A control box of 33 kg rides on top of a cow stall, and this part bridges the two hoops under it.

Take the middle of the rear hoop's crown as datum, x forward, y across. The crowns are level 48.3 mm tubes along y, at x = 0 and 1,010, each with upright holes for M8 at y = ±110. The box has M8 holes at x = 300 and 950, y = ±110. Two lugs stand up from the rear crown, 86 mm over their outer faces, and reach forward to x = 46. A hose cover 120 mm wide is welded on top, from x = 52 to 256.

Nothing may hang more than 130 mm below the crowns' tops, where the cow's head passes. The box must not sag visibly or rock. Barn air is damp and carries ammonia. Yearly need: 400.

Sag decides the shape. Half the box's weight, 162 N, rests 300 mm from the rear crown. A flat 3 mm plate, 300 mm wide, would give about 17 mm there. Folding the long edges down, even by 20 mm, raises the second moment from 675 to some 18,600 mm⁴ and cuts that to 0.6 mm.

So it is one piece of 3 mm S235, laser-cut, folded and galvanised. It is 1,054 mm long, 22 mm past each crown's axis, and 300 mm wide. The skirts stop 32 mm from the crowns' axes, clear of the tubes. They are 20 mm deep at the rear and 70 mm at the front.

An open notch 102 mm wide, reaching to x = 51, lets the lugs through with 8 mm at each side. Eight 9 mm holes take the M8 bolts.

The model, in CadQuery:

```python
"""Carrier. Lies on both crowns; origin over the rear one, on its underside."""

import math

import cadquery as cq

SIDES = (-1, 1)
CLEAR = {4: 4.5, 5: 5.5, 6: 6.6, 8: 9, 12: 14}  # clearance holes by thread
HOOP_X = 1010
RIM_D = 33.7
LIFT_Y = 60
LUG_T = 6
LUG_Y = LIFT_Y - RIM_D / 2 - LUG_T  # inner faces of the crown lugs
CARRIER_T, CARRIER_W, CARRIER_END, CARRIER_BOLT_Y = 3, 300, 22, 110
SKIRT_START, SKIRT_LOW, SKIRT_STEP, SKIRT_RUN, SKIRT_DEEP = 32, 20, 570, 120, 70
DUCT_START = 52
BOX_X = 625
BOX_BOLT_X = 325


t, half = CARRIER_T, CARRIER_W / 2 - 2 * CARRIER_T
length = HOOP_X - 2 * SKIRT_START

sheet = (
    cq.Workplane("XY", origin=(HOOP_X / 2, 0, 0))
    .rect(HOOP_X + 2 * CARRIER_END, 2 * half - 4 * t)
    .extrude(t)
    .edges("|Z")
    .fillet(6)
)
middle = cq.Workplane("XY", origin=(HOOP_X / 2, 0, 0)).rect(length, 2 * half).extrude(t)
# room for the crown lugs
lug_room = (
    cq.Workplane("XY")
    .rect(2 * DUCT_START - 2, 2 * (LUG_Y + LUG_T + 8))
    .extrude(t)
    .edges("|Z")
    .fillet(5)
)
bolts = (
    cq.Workplane("XY")
    .pushPoints([(x, side * CARRIER_BOLT_Y) for x in (0, BOX_X - BOX_BOLT_X, BOX_X + BOX_BOLT_X, HOOP_X) for side in SIDES])
    .circle(CLEAR[8] / 2)
    .extrude(t)
)

# the bend has an inside radius of one thickness
c = math.sqrt(0.5)
bend = (
    cq.Workplane("YZ", origin=(SKIRT_START, 0, 0))
    .moveTo(half, t)
    .threePointArc((half + 2 * t * c, -t + 2 * t * c), (half + 2 * t, -t))
    .lineTo(half + t, -t)
    .threePointArc((half + t * c, -t + t * c), (half, 0))
    .close()
    .extrude(length)
)
steps = ((SKIRT_START, t), (SKIRT_START, SKIRT_LOW), (SKIRT_STEP, SKIRT_LOW), (SKIRT_STEP + SKIRT_RUN, SKIRT_DEEP), (HOOP_X - SKIRT_START, SKIRT_DEEP), (HOOP_X - SKIRT_START, t))
skirt = (
    cq.Workplane("XZ", origin=(0, CARRIER_W / 2, 0))
    .polyline([(x, -depth) for x, depth in steps])
    .close()
    .extrude(t)
    .union(bend)
)

result = (
    sheet.union(middle)
    .cut(lug_room)
    .cut(bolts)
    .union(skirt)
    .union(skirt.mirror("XZ"))
)
```
